Carry a suction fan's motor and guide the air from its impeller. Datum: the fan's axis; z above the glass.

- Motor above, base face at z 64: pilot 8 mm, four M3 threads, 3.5 mm deep, on a 16 mm circle. 22,000 rpm at work, 25,000 at most.
- Impeller below: 60 mm across, outlet from z 54 to 58.6, back at z 60.2. It turns anticlockwise seen from above, with 3 L/s.
- The swirl it leaves holds pressure that we need. The air then goes to vents on both long sides.
- Duct below: a seat at z 51.5 with 1.5 mm foam. Two bosses, 6 mm across, at (-25.3, 30.2) and (25.3, -30.2), tops at z 62.2, for 2.9 mm screws.
- Finger recesses limit the room on both sides: arcs of 123 mm radius, centred 157.4 mm out along ±y.
- 50,000 a year.

The swirl has to be slowed in little room, with outlets toward both sides. One spiral would blow to one side only. I use two, half a turn apart. Where one wall overlaps the next, the channel widens from about 4 to 7.5 mm and turns speed into pressure. The tongues start about 1.1 mm from the impeller.

Deck and walls are one ABS moulding that pulls straight, with both spirals in the core. The walls are 1.5 mm thick and end at z 52.5, so they squeeze the foam from 1.5 to 1 mm.

The deck is 1.8 mm thick and rises to a seat of 2.8 mm under the motor. The impeller's back runs only 1 mm below it, so the motor's screws are countersunk from beneath. An M3 x 6 then finds 3.2 mm of thread.

Two ears sit on the duct's bosses. A shallow recess in each fits over its boss and centres the fan, because the impeller's inlet has little room to wander.

The model, in CadQuery:

```python
"""Fan housing."""

import math
import cadquery as cq

VOLUTE_LINE, VOLUTE_WALL, VOLUTE_TURN = [(31.9, 0), (32.2, 30), (32.8, 80), (37.3, 180), (41.2, 210)], 1.5, 10  # the wall's middle: radius and angle from its tongue
FAN_Z, FAN_DECK, DECK_T, FAN_EAR_R, FAN_EAR_ANGLE = 52.5, 61.2, 1.8, 39.4, 130
FAN_MOTOR_Z = 64
FAN_MOTOR_PILOT = 8
FAN_MOTOR_SCREWS = 16
BIG_BOSS = (6, 2.4)


def polar(r, degrees):
    return r * math.cos(math.radians(degrees)), r * math.sin(math.radians(degrees))


def tan(degrees):
    return math.tan(math.radians(degrees))


def grown(plan, by):
    wire = plan.outerWire()
    return cq.Face.makeFromWires(wire.offset2D(by, "intersection")[0] if by else wire)


def drafted(plan, z0, z1, draft=1, grow=0):
    """The outline, grown by grow, stands at z0 and leans in toward z1 (or out, with a negative draft)."""
    first, last = grown(plan, grow), grown(plan, grow - abs(z1 - z0) * tan(draft))
    rims = [face.outerWire().moved(cq.Location((0, 0, z))) for face, z in ((first, z0), (last, z1))]
    return cq.Workplane(obj=cq.Solid.makeLoft(rims, True))


def spiral():
    """The middle of one wall of the volute, from its tongue to its diffuser's mouth."""
    points = [cq.Vector(*polar(r, a + VOLUTE_TURN)) for r, a in VOLUTE_LINE]
    arcs, tangent = [], cq.Vector(*polar(1, VOLUTE_TURN + 89))
    for start, end in zip(points, points[1:]):
        arcs.append(cq.Edge.makeTangentArc(start, tangent, end))
        tangent = arcs[-1].tangentAt(1)
    return arcs


def volute_plan():
    """The volute's outline, along both spirals and across their mouths."""
    arcs = spiral()[1:]
    half = [*arcs, cq.Edge.makeLine(arcs[-1].endPoint(), arcs[0].startPoint() * -1)]
    other = [edge.rotate(cq.Vector(0, 0, 0), cq.Vector(0, 0, 1), 180) for edge in half]
    return cq.Face.makeFromWires(cq.Wire.assembleEdges(half + other))


def make_fan_housing():  # a deck that carries the motor, and under it the two walls of the volute
    deck = drafted(volute_plan(), FAN_DECK, FAN_DECK + DECK_T, 2, VOLUTE_WALL / 2 + 0.25)
    wall_plan = cq.Face.makeFromWires(cq.Wire.assembleEdges(spiral()).offset2D(VOLUTE_WALL / 2)[0])
    wall = drafted(wall_plan, FAN_DECK, FAN_Z, 0.7)
    ears = (
        cq.Workplane("XY", origin=(0, 0, FAN_DECK))
        .polarArray(FAN_EAR_R, FAN_EAR_ANGLE, 360, 2)
        .circle(8.6 / 2)
        .extrude(FAN_MOTOR_Z - FAN_DECK, taper=1)
    )
    ribs = (
        cq.Workplane("XY", origin=(0, 0, FAN_DECK))
        .polarArray(0.9 * FAN_EAR_R, FAN_EAR_ANGLE, 360, 2)
        .rect(0.2 * FAN_EAR_R, 8.4)
        .extrude(FAN_MOTOR_Z - FAN_DECK, taper=1)
    )
    motor_seat = (
        cq.Workplane("XY", origin=(0, 0, FAN_DECK + 1))
        .circle(28 / 2)
        .extrude(FAN_MOTOR_Z - FAN_DECK - 1, taper=30)
    )
    housing = (
        deck.union(wall)
        .union(wall.rotate((0, 0, 0), (0, 0, 1), 180))
        .union(ears)
        .union(ribs)
        .union(motor_seat)
    )
    # all holes start at the deck's underside, where y is mirrored
    underside = cq.Workplane(cq.Plane((0, 0, FAN_DECK), (1, 0, 0), (0, 0, -1)))
    return (
        housing.copyWorkplane(underside)
        .polarArray(FAN_EAR_R, -FAN_EAR_ANGLE, 360, 2)
        .cboreHole(3.2, BIG_BOSS[0] + 0.1, 1, depth=4)
        .pushPoints([(0, 0)])
        .hole(FAN_MOTOR_PILOT + 0.1, depth=3)
        .polarArray(FAN_MOTOR_SCREWS / 2, 0, 360, 4)
        .cskHole(3.2, 6.8, 90, depth=3)
    )


result = make_fan_housing()
```
